The cargo rack over the mower's engine needs support at its two front corners; 600 pieces a year.

Each support stands on a flat steel plate and ends under the rack's side tube, which is 25 mm square. The plate's top is 386 mm above the ground and the tube's underside 581 mm. The support is centred under the tube. An 8 mm cable passes on its inner side, with the cable's centre 17.5 mm from the support's axis, and mustn't be touched.

Cargo and rack weigh about 1 kN together, a quarter of it on each corner, three times that over bumps. Sideways, allow 125 N at the top. The support becomes part of the rack, which is lifted off as one piece, and it lives in rain and salt spray.

The gap is 581 - 386 = 195 mm, and that is the length. The cable's near side is 17.5 - 4 = 13.5 mm from the axis, so a section 25 mm wide passes it by 1 mm and matches the rack's side tube, flush on both faces for welding.

I use S235 square tube, 25 x 25 x 2 mm. Upright load is trivial: 750 N on about 180 mm² is 4 MPa. The side load decides more. 125 N at 195 mm is 24 N m, and with a section modulus near 1250 mm³ that gives about 20 MPa. A thinner wall would carry it, but 2 mm is easier to weld without burning through.

The tube is sawn square at both ends and needs no other work. Its ends are closed by the plate and the rack's tube, so the welds seal it, and the powder coat goes on with the whole rack.

CAD program (FreeCAD, mm):

```python
"""Front leg, drawn lying along x with the origin at its middle; on the mower it stands upright."""

import FreeCAD as App
import Part
from FreeCAD import Vector

FRAME_TUBE = (40, 3, 5)
RACK_TUBE = (25, 2, 3)
RAIL_Z = 348
RAIL_HALF = FRAME_TUBE[0] / 2
RAIL_TOP = RAIL_Z + RAIL_HALF
RACK_FLOOR = 606
PAD_SIZE = (64, 60, 12)
RACK_FOOT_SIZE = (64, 60, 6)


def rounded_bar(length, size, radius):
    """A square bar along x, centred on the origin, with its long edges rounded."""
    bar = Part.makeBox(length, size, size, Vector(-length / 2, -size / 2, -size / 2))
    long_edges = [e for e in bar.Edges if abs(e.CenterOfMass.x) < 0.001]
    return bar.makeFillet(radius, long_edges)


section = RACK_TUBE
length = RACK_FLOOR - RACK_TUBE[0] - RAIL_TOP - PAD_SIZE[2] - RACK_FOOT_SIZE[2]

size, wall, radius = section
outer = rounded_bar(length, size, radius)
inner = rounded_bar(length, size - 2 * wall, radius - wall)

result = outer.cut(inner)
Part.show(result)
```
